A radar dish on top of a toy rover has to turn with a slowly rotating ring inside the body. Heights are from the seat under the dish's axis, where an upright through hole 2.8 mm across and 2.8 mm long gives the bearing. The ring has 52 outer teeth (module 0.8, shift −0.25) from 1.2 to 4.1 mm, with its axis 24.0 mm away. The dish ends at 10.7 mm in a peg pointing down, 2.6 mm across and 2.8 mm long, with a flat 0.84 mm from its centre. The housing leaves a radius of 4.7 mm. A child may pull the dish upward, or hold it still against up to 10 mN m; normally it turns at 49 rpm. 100,000 a year.

Eight teeth with a shift of +0.25 balance the ring's −0.25 and keep the centres at 24.0 mm. They turn the dish 6.5 times as fast as the ring, so the movement is easy to see. A held dish loads the teeth with 10 / 3.2 = 3 N.

A flange 8.6 mm across and 1 mm thick lies under the ring's teeth with 0.1 mm of clearance. When a child pulls on the dish, the ring holds the pinion down, and no clip is needed. Below the flange, a 2.6 mm peg turns in the seat's hole.

A 4.7 mm stem rises to the dish. Its socket has a flat that passes on the torque, and crush ribs that hold the dish's peg. A narrower hole below the socket thins the stem's core for even cooling. The whole part is one ABS moulding, parted under the flange.

The part in CadQuery (millimetres):

```python
"""Dish pinion. Its flange runs under the ring's teeth.

Z = 0 is the flange's underside, 0.1 above the seat. TUB_TOP, DISH_SEAT and DISH_SOCKET_TOP are heights over the rover's axle.
"""

import math
import cadquery as cq

DRAFT = 1
FINE_DRAFT = 0.6
PLAY = 0.2  # on the diameter of a running peg
END_PLAY = 0.1
CRUSH, RIB_ROOM, RIB_D = 0.07, 0.08, 0.5  # press fits are free bores with ribs, which crush and spare the hub
LEAD = 0.3
COARSE = 0.8
PRESSURE_ANGLE = 20
THINNING = 0.08  # each tooth, for backlash
DISH_GEAR = (COARSE, 8, 0.25)
GEAR_WIDTH = 3
TUB_TOP = 24.4
DISH_SEAT, DISH_SOCKET_TOP, DISH_PEG_D, DISH_PEG_LENGTH, DISH_FLAT = 23.3, 34, 2.6, 2.8, 50


def sin(angle):
    return math.sin(math.radians(angle))


def cos(angle):
    return math.cos(math.radians(angle))


def tan(angle):
    return math.tan(math.radians(angle))


def polar(radius, angle):
    return (radius * cos(angle), radius * sin(angle))


def pitch_radius(gear):
    return gear[0] * gear[1] / 2


def ribbed_bore(peg, start, depth, sides=12):
    """A many-sided hole that clears a round or hexagonal peg, with three crush ribs that grip it."""
    corners = [polar((peg + RIB_ROOM) / 2 / cos(180 / sides), 360 * (k + 0.5) / sides) for k in range(sides)]
    plane = cq.Workplane("XY", origin=(0, 0, start))
    ribs = plane.polarArray((peg + RIB_D - CRUSH) / 2, 0, 360, 3).circle(RIB_D / 2).extrude(-depth)
    return plane.polyline(corners).close().extrude(-depth).cut(ribs)


def teeth(gear, height, thinning=THINNING, shrink=0, addendum=1, dedendum=1.25):
    """The outline of involute teeth, the first along X; shrink moves the whole outline inward."""
    module, count, shift = gear
    pitch = pitch_radius(gear)
    base = pitch * cos(PRESSURE_ANGLE)
    tip, root = pitch + module * (addendum + shift) - shrink, pitch - module * (dedendum - shift) - shrink
    thickness = module * (math.pi / 2 + 2 * shift * tan(PRESSURE_ANGLE)) - thinning - 2 * shrink

    def involute(radius):
        angle = math.acos(min(base / radius, 1))
        return math.tan(angle) - angle

    def half(radius):
        return math.degrees(thickness / 2 / pitch + involute(pitch) - involute(radius))

    while math.radians(half(tip)) * tip < 0.15 * module:
        tip -= 0.01
    foot = base  # the flanks run straight from here down to the root
    middle = (foot + tip) / 2
    sketch = cq.Workplane("XY", origin=(0, 0, height)).moveTo(*polar(root, -half(foot)))
    for k in range(count):
        turn = 360 * k / count
        if k:
            sketch = sketch.lineTo(*polar(root, turn - half(foot)))
        sketch = (
            sketch.lineTo(*polar(foot, turn - half(foot)))
            .threePointArc(polar(middle, turn - half(middle)), polar(tip, turn - half(tip)))
            .lineTo(*polar(tip, turn + half(tip)))
            .threePointArc(polar(middle, turn + half(middle)), polar(foot, turn + half(foot)))
            .lineTo(*polar(root, turn + half(foot)))
        )
    return sketch.close().val()


def tall_teeth(gear, start, end, thinning=THINNING / 2):
    """Teeth that narrow from start to end by the draft."""
    shrink = abs(end - start) * tan(FINE_DRAFT)
    wires = [teeth(gear, start, thinning), teeth(gear, end, thinning, shrink)]
    return cq.Workplane(obj=cq.Solid.makeLoft(wires, True))


def hole(diameter, start, end, draft=0, lead=LEAD):
    """A hole that runs down from start to end, with a lead-in at its start."""
    radius = diameter / 2
    mouth = [(radius + lead, start), (radius, start - lead)] if lead else [(radius, start)]
    profile = [(0, start), *mouth, (radius - (start - end) * tan(draft), end), (0, end)]
    return cq.Workplane("XZ").polyline(profile).close().revolve(360, (0, 0, 0), (0, 1, 0))


flange, top = TUB_TOP - DISH_SEAT - END_PLAY, DISH_SOCKET_TOP - DISH_SEAT - END_PLAY
gear_top = flange + GEAR_WIDTH

peg = cq.Workplane("XY").circle(DISH_PEG_D / 2).extrude(-3).faces("<Z").chamfer(LEAD)
hub = cq.Workplane("XY", origin=(0, 0, gear_top)).circle(4.7 / 2).extrude(top - gear_top, taper=FINE_DRAFT)

socket_depth = DISH_PEG_LENGTH + END_PLAY
up_to_flat = (
    cq.Workplane("XY", origin=(DISH_PEG_D / 2 * cos(DISH_FLAT), 0, top))
    .box(2 * DISH_PEG_D, 2 * DISH_PEG_D, 2 * socket_depth, centered=(False, True, True))
)
socket = ribbed_bore(DISH_PEG_D, top, socket_depth).cut(up_to_flat)

pinion = (
    cq.Workplane("XY")
    .circle(8.6 / 2)
    .extrude(flange, taper=DRAFT)
    .union(peg)
    .union(tall_teeth(DISH_GEAR, flange, gear_top))
    .union(hub)
    .cut(socket)
    .cut(hole(DISH_PEG_D - PLAY, top, top - LEAD - 0.1))
    .cut(hole(1.5, top - DISH_PEG_LENGTH, flange + 1.5, draft=FINE_DRAFT, lead=0))
)

result = pinion
```
